Cooling cabinets stand end to end, so the panels that close their end walls cannot be reached once installed.
- Opening: 680 mm wide, from 76.2 to 1,923.8 mm above the floor, between two uprights.
- Each upright has a 25 mm wide lip along the opening, its front 26 mm behind the wall's outer face. The lips have 5.5 mm holes, 14 mm in from the opening's edges, at heights 400, 1,000 and 1,600 mm.
- The panel is fixed from inside, with the wall lying on a bench.
- Its outer face is flush with the uprights, with nothing proud of it and no visible fastenings.
- Its lower edge rests on the base rail once the wall is up.
- Needed: 800 a year.

The fixings have to come from behind, so the panel needs metal lying against the lips. I fold a tray from 1.9 mm DC01 steel, 26 mm deep, and turn its upright flanges back inward by 18 mm. These returns lie flat on the lips and bring the face flush.

Each return has three 3.7 mm holes, in line with those in the lip. A 4.8 mm tapping screw cuts its own thread there, which saves six nuts a panel. Its point stays inside the tray.

The tray is 674 mm wide, for a 3 mm gap at each side. It is 1,844.6 mm tall: it stands on the base rail and leaves its whole 3 mm gap at the top. Plain flanges along top and bottom stiffen the sheet. The blank is laser-cut with relieved corners, folded with a gooseneck punch that clears the returns, and powder-coated.

The model, in CadQuery:

```python
"""End panel, upright. The origin is on its outer face, in the middle of the opening and 1,000 mm above the floor; +y points into the cabinet."""

import cadquery as cq

DEPTH = 1600
HEIGHT = 2000
SHEET = 1.9
RELIEF = 2.5  # a flange ends so many thicknesses short of a corner
RAIL = 76.2
POST, MULLION = 90, 60
SEAT = 26
END_BAY = (DEPTH - MULLION) / 2 - POST
GAP = 3
RETURN = 18
LIP_HOLE = 14
OPENING = HEIGHT - 2 * RAIL
LEVER_Z = [HEIGHT / 2 + i * 600 for i in (-1, 1)]
LIP_Z = (LEVER_Z[0], HEIGHT / 2, LEVER_Z[1])  # screws of the end panels


def block(x, y, z, edges, radius):
    """A box standing on y = 0, with some of its edges rounded."""
    return cq.Workplane("XY").box(x, y, z, centered=(True, False, True)).edges(edges).fillet(radius)


def tray(t, width, depth, height, back):
    """A sheet on y = 0 with four flanges toward +y; the upright ones turn back inward."""
    corner = RELIEF * t
    long, wide = height - 2 * corner, width - 2 * corner

    # sheet with the upright flanges and their returns
    upright = (
        block(width, depth, long, "|Z", 2 * t)
        .cut(block(width - 2 * t, depth - 2 * t, long, "|Z", t).translate((0, t, 0)))
        .cut(cq.Workplane("XY").box(width - 2 * back, depth, long).translate((0, depth, 0)))
    )

    # sheet with the top and bottom flanges
    level = block(wide, depth, height, "|X and <Y", 2 * t).cut(
        block(wide, depth, height - 2 * t, "|X and <Y", t).translate((0, t, 0))
    )
    return upright.union(level)


holes = [(s * (END_BAY / 2 - LIP_HOLE), z - HEIGHT / 2) for s in (-1, 1) for z in LIP_Z]

drills = (
    cq.Workplane("XZ", origin=(0, SEAT, 0))
    .pushPoints(holes)
    .circle(3.7 / 2)
    .extrude(2 * SHEET)
)

result = (
    tray(SHEET, END_BAY - 2 * GAP, SEAT, OPENING - GAP, RETURN)
    .translate((0, 0, -GAP / 2))
    .cut(drills)
)
```
